This ring seals one end of a small air piston against its bore. Pressure always comes from the same side.

- Bore: 18 mm, reamed, with a tapered lead-in.
- Groove: 13 mm floor diameter, 3 mm wide.
- One of the two seals on each piston must be stretched over a 17.4 mm flange; the other slides onto an open seat.
- Pressure from 0.1 to 1.0 MPa, with low friction at the bottom of that range.
- Up to 63 mm/s over a 25 mm stroke; grease, 5 to 50 °C.
- Needed: 80,000 a year.

With pressure from one side only, a U-shaped section works better than a solid ring: the air spreads its two lips, so it presses harder only when it has more to hold. At 0.1 MPa the lips rely on their own squeeze. They are moulded 0.2 mm beyond bore and groove floor, which makes them 18.4 mm outside and 12.6 mm inside.

The seal is 2.6 mm wide, so the 3 mm groove leaves room for air to reach the lips. The heel is 0.1 mm clear of both walls and doesn't rub.

Nitrile stands the grease, and it takes the stretch over the flange, 17.4 / 12.6, or 38%. A 0.5 mm bevel at the end of each lip leads it into the bore. The mould parts at the lips' ends, beyond the bevel, so flash stays off the sealing edges.

CAD program (CadQuery, mm):

```python
"""Piston seal."""

import cadquery as cq

BORE = 18
SEAL_SEAT_D = 13
SEAL_W = 2.6
SEAL_SQUEEZE = 0.2
SEAL_LIP = 0.9
SEAL_BEVEL = 0.5  # leads each lip in, and keeps the mould's flash off its sealing edge


def piston_seal_section():
    """A U-cup as moulded, heel on z = 0: its lips stand SEAL_SQUEEZE beyond bore and seat."""
    inner, outer = SEAL_SEAT_D / 2, BORE / 2
    middle, lip_in, lip_out = (inner + outer) / 2, inner - SEAL_SQUEEZE, outer + SEAL_SQUEEZE
    return [(inner, SEAL_W), (lip_in, SEAL_W - SEAL_BEVEL), (inner + 0.1, 0), (outer - 0.1, 0), (lip_out, SEAL_W - SEAL_BEVEL), (outer, SEAL_W),
            (lip_out - SEAL_LIP, SEAL_W), (middle + 0.2, SEAL_W / 2), (middle - 0.2, SEAL_W / 2), (lip_in + SEAL_LIP, SEAL_W)]


seal = (
    cq.Workplane("XZ")
    .polyline(piston_seal_section())
    .close()
    .revolve(360, (0, 0, 0), (0, 1, 0))
)

result = seal
```
